In each pod of a toy quadcopter one bracket must hold a motor and a rotor shaft 8.125 mm apart, so that fine gears of module 0.25 mesh. Heights are from the floor, x runs outward from the shaft: the motor, 8.5 × 20 mm, has its front face at z 35.6 and gives off heat; the 2 mm shaft runs in bronze bushes, 5 mm across at z 33.5 and 4 mm at z 21, each 3 mm long, with a 2.9 × 0.9 mm head below the lower one, and the gear turns above z 36.6. The frame offers screw bosses at (5.3, ±8) and 1.6 mm pins at (−8.3, ±4.4), both seating at z 34; a cover's 1.6 mm peg enters at x 15.8, z 31.5, and a foot screw comes up the shaft's axis from z 10.6. Lift is 0.55 N, a flat drop pushes up with about 70 N, and 400,000 are made a year.

Bush alignment decides the shape. One stepped core pin forms both bush seats and the pocket for the shaft's head, so they share an axis, and the same moulding fixes the motor's distance.

The material is nylon (PA6), tough enough for press fits without cracking. Each seat is slightly oversize with draft, and six small ribs standing 0.1 mm into the part do the gripping. This forgives the spread of bought parts. Lift pushes the lower bush against these ribs, but at 0.55 N that is little.

Only the upper 10 mm of the motor is held. Four slots in this ring and the bare lower half let air reach the can.

A 1.5 mm deck carries the holes for screws and pins. Below it a stem runs down to the foot screw: 70 N on about 11 mm² at its end is 6.4 MPa. The screw's hole runs right through, so a pin can back the shaft while the gear is pressed on. One slide forms the peg's socket.

The part in FreeCAD (millimetres):

```python
"""Carrier. Holds the motor and both bushes at the gears' centre distance."""

import math
import FreeCAD as App
import Part
from FreeCAD import Vector

WALL = 1
DRAFT = 0.8  # of bosses, ribs and cored holes
LEAD_IN = 0.3
LAND = 2.5  # depth at which the screw's pilot hole has the diameter PILOT_D
PILOT_D = 1.3
CLEAR_D = 2
BOSS_D = 3.8
PEG_D, PEG_L, PEG_X, PEG_Z, SOCKET_W = 1.6, 2.4, 15.8, 31.5, 3.4  # the peg that locates the cover's top
STRAP_Z = 9.4
STRAP_T = 1.2
MODULE = 0.25
PINION_TEETH = 9
GEAR_TEETH = 56
CENTRES = MODULE * (PINION_TEETH + GEAR_TEETH) / 2
MOTOR_D = 8.5
MOTOR_FACE = 35.6
UPPER_BUSH_D = 5
LOWER_BUSH_D = 4
BUSH_L = 3
LOW_BUSH, HIGH_BUSH = 21, 33.5
END_FLOAT = 0.3  # the gear is pressed on against a feeler of this thickness
SHAFT_HEAD_D = 2.9
SHAFT_HEAD_H = 0.9
CRUSH, RIB_R = 0.1, 0.5  # how far a crush rib stands into the motor or bush that it grips, and the rib's radius
CARRIER_Z, CARRIER_T, SLEEVE_L, STEM_FLOOR = 32.5, 1.5, 10, 16.5
SLEEVE_SLOT, SLEEVE_SLOT_ANGLES = 2.2, (60, 120, 240, 300)  # air reaches the can between the ribs
CARRIER_OUTLINE = [(-10.2, 6.3), (-5.5, 6.3), (3, 10), (7.2, 10), (8.6, 4)]
CARRIER_SCREWS, CARRIER_PINS, CARRIER_PIN_D = [(5.3, 8), (5.3, -8)], [(-8.3, 4.4), (-8.3, -4.4)], 1.6
SLIP = 0.1
SHAFT_SEAT = LOW_BUSH - END_FLOAT / 2
TAPER = math.tan(math.radians(DRAFT))
ORIGIN, Y_AXIS, Z_AXIS = Vector(0, 0, 0), Vector(0, 1, 0), Vector(0, 0, 1)


def both_flanks(half):
    """A whole outline from its half at +y."""
    return [*((x, -y) for x, y in half), *(p for p in reversed(half) if p[1])]


def rounded(points, radius, z):
    """A closed outline with every corner rounded, as far as its sides allow."""
    corners = [Vector(x, y, z) for x, y in points]
    arcs = []
    for before, here, after in zip(corners[-1:] + corners, corners, corners[1:] + corners[:1]):
        back, on = (before - here).normalize(), (after - here).normalize()
        half = back.getAngle(on) / 2
        reach = min(radius / math.tan(half), 0.47 * (before - here).Length, 0.47 * (after - here).Length)
        middle = here + (back + on).normalize() * (reach * (1 / math.cos(half) - math.tan(half)))
        arcs.append((here + back * reach, middle, here + on * reach))
    edges = []
    for arc, following in zip(arcs, arcs[1:] + arcs[:1]):
        edges += [Part.Arc(*arc).toShape(), Part.LineSegment(arc[2], following[0]).toShape()]
    return Part.Wire(edges)


def prism(outline, way):
    return Part.Face(outline).extrude(way)


def drafted(x, y, tip, root, taper=TAPER):
    """A rib or pocket of the sizes x and y at the height tip, which widens toward the height root."""
    def ring(z, more):
        x0, x1, y0, y1 = min(x) - more, max(x) + more, min(y) - more, max(y) + more
        return Part.makePolygon([Vector(x0, y0, z), Vector(x1, y0, z), Vector(x1, y1, z), Vector(x0, y1, z), Vector(x0, y0, z)])
    return Part.makeLoft([ring(tip, 0), ring(root, taper * abs(root - tip))], True, True)


def turned(profile, at=(0, 0)):
    """A profile (radius, z) revolved about an upright axis."""
    outline = Part.makePolygon([Vector(r, 0, z) for r, z in profile + profile[:1]])
    return Part.Face(outline).revolve(ORIGIN, Z_AXIS, 360).translated(Vector(*at, 0))


def post(at, d, tip, root, taper=TAPER):
    """A boss or core pin of diameter d at the height tip, which widens toward the height root."""
    return turned([(0, tip), (d / 2, tip), (d / 2 + taper * abs(root - tip), root), (0, root)], at)


def seat(at, d, mouth, floor):
    """A drafted hole that clears a bush or motor of diameter d."""
    return post(at, d + 0.1, floor, mouth, 0.012)


def crush_ribs(at, d, mouth, floor):
    """Six straight ribs in a drafted seat, which hold the part along its length; their pointed ends lead it in."""
    way, reach = math.copysign(1, floor - mouth), d / 2 - CRUSH + RIB_R
    rib = turned([(0, mouth + 0.1 * way), (0.1, mouth + 0.1 * way), (RIB_R, mouth + way), (RIB_R, floor + 0.2 * way), (0, floor + 0.2 * way)], (reach, 0))
    return [rib.rotated(ORIGIN, Z_AXIS, 30 + 60 * k).translated(Vector(*at, 0)) for k in range(6)]


def pilot(at, mouth, floor):
    """The cored hole for a thread-forming screw; it narrows from its mouth, and has its nominal size at the depth LAND."""
    r = lambda depth: PILOT_D / 2 + TAPER * (LAND - depth)
    return turned([(0, mouth), (r(0) + LEAD_IN, mouth), (r(LEAD_IN), mouth + math.copysign(LEAD_IN, floor - mouth)), (r(abs(floor - mouth)), floor), (0, floor)], at)


def along_peg(feature):
    """A feature drawn along z, laid inward from the mouth of the peg's socket."""
    return feature.rotated(ORIGIN, Y_AXIS, -90).translated(Vector(PEG_X, 0, PEG_Z))


def peg_socket():
    return along_peg(post((0, 0), PEG_D + 2 * SLIP, PEG_L + 0.3, -0.5, 0))


top, parting = CARRIER_Z + CARRIER_T, CARRIER_Z + CARRIER_T / 2
low, high, sleeve, motor = LOWER_BUSH_D / 2 + 1.05, UPPER_BUSH_D / 2 + 1.1, MOTOR_D / 2 + 1.15, (CENTRES, 0)
foot, pocket, crest = STRAP_Z + STRAP_T, SHAFT_SEAT - SHAFT_HEAD_H - 0.6, HIGH_BUSH + BUSH_L - 0.2

plate = prism(rounded(both_flanks(CARRIER_OUTLINE), 1.5, CARRIER_Z), Vector(0, 0, CARRIER_T))
stem = turned([(0, foot), (BOSS_D / 2 + 0.2, foot), (BOSS_D / 2 + 0.35, pocket - 2), (low, LOW_BUSH - WALL), (low + 0.15, CARRIER_Z - 1.5), (high, CARRIER_Z), (high + 0.02, parting), (high - 0.05, crest), (0, crest)])
holder = turned([(0, MOTOR_FACE - SLEEVE_L), (sleeve, MOTOR_FACE - SLEEVE_L), (sleeve + 0.12, parting), (sleeve + 0.05, MOTOR_FACE + 0.1), (sleeve - 0.6, crest + 0.1), (0, crest + 0.1)], motor)
holder = holder.rotated(Vector(*motor, 0), Z_AXIS, 180)  # puts the seam of its faces inside the stem
peg_rib = drafted((CENTRES, PEG_X), (-SOCKET_W / 2, SOCKET_W / 2), PEG_Z - SOCKET_W / 2, parting)
carrier = plate.fuse(stem).fuse(holder).fuse(peg_rib).removeSplitter()

# the motor's seat is a ring with a cage under it
can = (motor, MOTOR_D, MOTOR_FACE - SLEEVE_L, MOTOR_FACE)
for core in [seat(*can), post(motor, MOTOR_D - 2.5, MOTOR_FACE - 1, MOTOR_FACE + 2, 0)]:
    carrier = carrier.cut(core)
slot = drafted((0, sleeve + 0.5), (-SLEEVE_SLOT / 2, SLEEVE_SLOT / 2), CARRIER_Z - 0.8, MOTOR_FACE - SLEEVE_L - 1)
for turn in SLEEVE_SLOT_ANGLES:
    carrier = carrier.cut(slot.rotated(ORIGIN, Z_AXIS, turn).translated(Vector(*motor, 0)))

# one stepped core forms both bush seats and the pocket for the shaft's head
for core in [seat((0, 0), UPPER_BUSH_D, crest + 1, HIGH_BUSH), seat((0, 0), LOWER_BUSH_D, HIGH_BUSH + 1, LOW_BUSH), post((0, 0), SHAFT_HEAD_D + 0.3, pocket, LOW_BUSH + 1), post((0, 0), 2, STEM_FLOOR, LOW_BUSH, 0.04)]:
    carrier = carrier.cut(core)
carrier = carrier.fuse([*crush_ribs(*can), *crush_ribs((0, 0), UPPER_BUSH_D, crest, HIGH_BUSH), *crush_ribs((0, 0), LOWER_BUSH_D, LOW_BUSH + BUSH_L + 1, LOW_BUSH)]).removeSplitter()

# the foot screw's pilot runs through, so that a pin can back the shaft while the gear is pressed on
carrier = carrier.cut(pilot((0, 0), foot, STEM_FLOOR + 0.5)).cut(peg_socket())
for x, y in CARRIER_SCREWS:
    carrier = carrier.cut(Part.makeCylinder(CLEAR_D / 2, 2, Vector(x, y, top - 2)))
for x, y in CARRIER_PINS:
    carrier = carrier.cut(Part.makeCylinder(CARRIER_PIN_D / 2 + 0.05, 2, Vector(x, y, top - 2)))

result = carrier
Part.show(result)
```
